- Carries the battery under a racing quadcopter, and is what the craft lands on.
- Datum: craft's centre on the underside of its frame plate, nose toward -y.
- Packs: 16 to 18 mm wide, 12 to 13 mm high, 65 mm long, 29 g. They slide in from the front, without tools, and mustn't rattle.
- Fixing: four M2 screws on both axes, 18.03 mm from the centre. Each has a metal bush with a 4.8 mm body 1.0 mm long and a 6 mm flange; bush and screw end 1.4 mm below the datum.
- Four more screw heads, 3.5 mm wide and 1.1 mm high, stand at (±6.55, 21.5) and (±6.55, -37). No head may dent a pack.
- Hard turns pull the pack down with 1.5 N.
- 3,000 a year, used on concrete and damp grass.

One opening has to suit packs that differ by 2 mm in width, so the cage is moulded in TPU and stretches. It is 17 mm wide inside: an 18 mm pack pushes each side out by 0.5 mm, and the front posts flare by 0.8 mm to lead it in.

Two ribs under the roof set the height at 13 mm and run back to y 26, past the rear screws. They keep a level pack 1.4 mm or more off every head. Two sprung lips reach down to 11.5 mm above the floor, so a 12 mm pack is pressed too.

The heads at y -37 can still dent a pack, which misses the brief. The lips yield, and a 12 mm pack has 1 mm of play between the ribs' full depth, from y -4, and the floor's rear edge at y 7. In a hard landing its nose can rise about 1 mm x 33 / 11 = 3 mm at y -37, where only 2.8 - 1.1 = 1.7 mm is free. Roof and ribs must run forward between these heads to y -39, with the 6 mm ramp moved to that end. The ribs then hold the pack from y -33, and the rise at y -37 falls to 1 mm x 4 / 40 = 0.1 mm.

Sides and floor are open frames with 1.2 mm walls. Two floor bars, 3 mm wide, share the pull: 0.75 N x 17 mm / 8 / 0.72 mm³ = 2.2 MPa. The roof is also 1.2 mm thick, 0.2 mm more than the bushes' bodies, so the flanges squeeze it tight.

One slide forms the tunnel and two form the side windows.

CAD program (build123d, mm):

```python
"""Battery cage."""

import math
from build123d import *

CAGE_W, CAGE_H, CAGE_FRONT, CAGE_REAR = 19.4, 17, -10, 7
CAGE_WALL, CAGE_POST, CAGE_SILL = 1.2, 3, 2
FLARE, FLARE_L = 0.8, 2.5  # lead-in on the front posts
PACK_H, RIB_X, RIB_W, RIB_RAMP, RIB_END = 13, 3.8, 1.4, 6, 26  # two ribs run back past the rear screws and keep the pack off their heads
LIP_GAP, LIP_X, LIP_T, LIP_RAMP = 11.5, 6.1, 1.1, (-5, 1)  # the free lips' height over the floor, their tips' place across, their thickness and lead-in
EYE_D = 7.4  # the roof hangs on all four M2 screws with bushes
BUSH_D = 4.8
BOARD_HOLES = 25.5
STACK_R = BOARD_HOLES / math.sqrt(2)
STACK_SCREWS = [(0, -STACK_R), (0, STACK_R), (STACK_R, 0), (-STACK_R, 0)]


def rounded(corners, plane=Plane.XY):
    """A sketch through corners (x, y, radius)."""
    with BuildSketch(plane, mode=Mode.PRIVATE) as sketch:
        with BuildLine():
            Polyline([c[:2] for c in corners], close=True)
        make_face()
        for x, y, r in corners:
            if r:
                fillet(sketch.vertices().sort_by_distance((x, y, 0))[0], r)
    return sketch.sketch


def both_sides(half):
    return half + [(-x, y, r) for x, y, r in reversed(half) if x]


def cage_mouth():
    """The room that flares the front posts."""
    half = [(CAGE_W / 2 - CAGE_WALL + FLARE, CAGE_FRONT, 0), (CAGE_W / 2 - CAGE_WALL, CAGE_FRONT + FLARE_L, 0)]
    with BuildPart(mode=Mode.PRIVATE) as mouth:
        extrude(rounded(both_sides(half), Plane.XY.offset(-CAGE_WALL)), CAGE_H - 2 * CAGE_WALL, dir=(0, 0, -1))
    return mouth.part


def cage_lip(side):
    """A leaf that leans in from the roof's corner, and folds up beside its rib under the pack."""
    low = CAGE_WALL + LIP_GAP - CAGE_H
    root, tip = Vector(side * (CAGE_W / 2 - CAGE_WALL - 0.2), 0.2 - CAGE_WALL), Vector(side * LIP_X, low + LIP_T / 2)
    ramp = [(LIP_RAMP[0], -CAGE_WALL, 0), (LIP_RAMP[1], low - 0.1, 0), (CAGE_REAR, low - 0.1, 0), (CAGE_REAR, -CAGE_WALL, 0)]
    with BuildPart(mode=Mode.PRIVATE) as lip:
        with BuildSketch(Plane.XZ):
            SlotCenterPoint((root + tip) / 2, tip, LIP_T)
        extrude(amount=CAGE_REAR - CAGE_FRONT, both=True)
        extrude(rounded(ramp, Plane.YZ), CAGE_W, both=True, mode=Mode.INTERSECT)
    return lip.part


middle, length, ribs = (CAGE_FRONT + CAGE_REAR) / 2, CAGE_REAR - CAGE_FRONT, RIB_X + RIB_W / 2
roof = [(EYE_D / 2, -STACK_R, 0), (EYE_D / 2, CAGE_FRONT, 1.5), (CAGE_W / 2, CAGE_FRONT, 0), (STACK_R + 1.8, -3, 0), (STACK_R + 1.8, 3, 0), (CAGE_W / 2, CAGE_REAR, 0), (ribs, CAGE_REAR + 4, 3), (ribs, RIB_END, 0)]
with BuildPart() as cage:
    with BuildSketch(Plane.XZ.offset(-middle)):
        with Locations((0, -CAGE_H / 2)):
            RectangleRounded(CAGE_W, CAGE_H, 0.6)
            RectangleRounded(CAGE_W - 2 * CAGE_WALL, CAGE_H - 2 * CAGE_WALL, 0.3, mode=Mode.SUBTRACT)
    extrude(amount=length / 2, both=True)
    with BuildSketch(Plane.YZ):
        with Locations((middle, -CAGE_H / 2)):
            RectangleRounded(length - 2 * CAGE_POST, CAGE_H - 2 * CAGE_SILL, 0.5)
    extrude(amount=CAGE_W, both=True, mode=Mode.SUBTRACT)
    add(cage_mouth(), mode=Mode.SUBTRACT)
    with BuildSketch():
        add(rounded(both_sides(roof)))
        with Locations(*STACK_SCREWS):
            Circle(EYE_D / 2)
    extrude(amount=-CAGE_WALL)
    with BuildSketch(Plane.XY.offset(-CAGE_H / 2)):
        with Locations((0, middle)):
            RectangleRounded(CAGE_W - 2 * CAGE_SILL, length - 2 * CAGE_POST, 0.5)
    extrude(amount=-CAGE_H, mode=Mode.SUBTRACT)
    with BuildSketch():
        with Locations((0, middle)):
            RectangleRounded(2 * RIB_X - RIB_W, length - 2 * CAGE_POST, 0.5)
    extrude(amount=-CAGE_WALL, mode=Mode.SUBTRACT)
    low = CAGE_WALL + PACK_H - CAGE_H
    rib = [(CAGE_FRONT, -CAGE_WALL, 0), (CAGE_FRONT + RIB_RAMP, low, 3), (RIB_END, low, 1), (RIB_END, -CAGE_WALL, 0)]
    for side in (1, -1):
        extrude(rounded(rib, Plane.YZ.offset(side * RIB_X)), RIB_W / 2, both=True)
        add(cage_lip(side))
    with Locations(*STACK_SCREWS):
        Hole(BUSH_D / 2)

result = cage.part
```
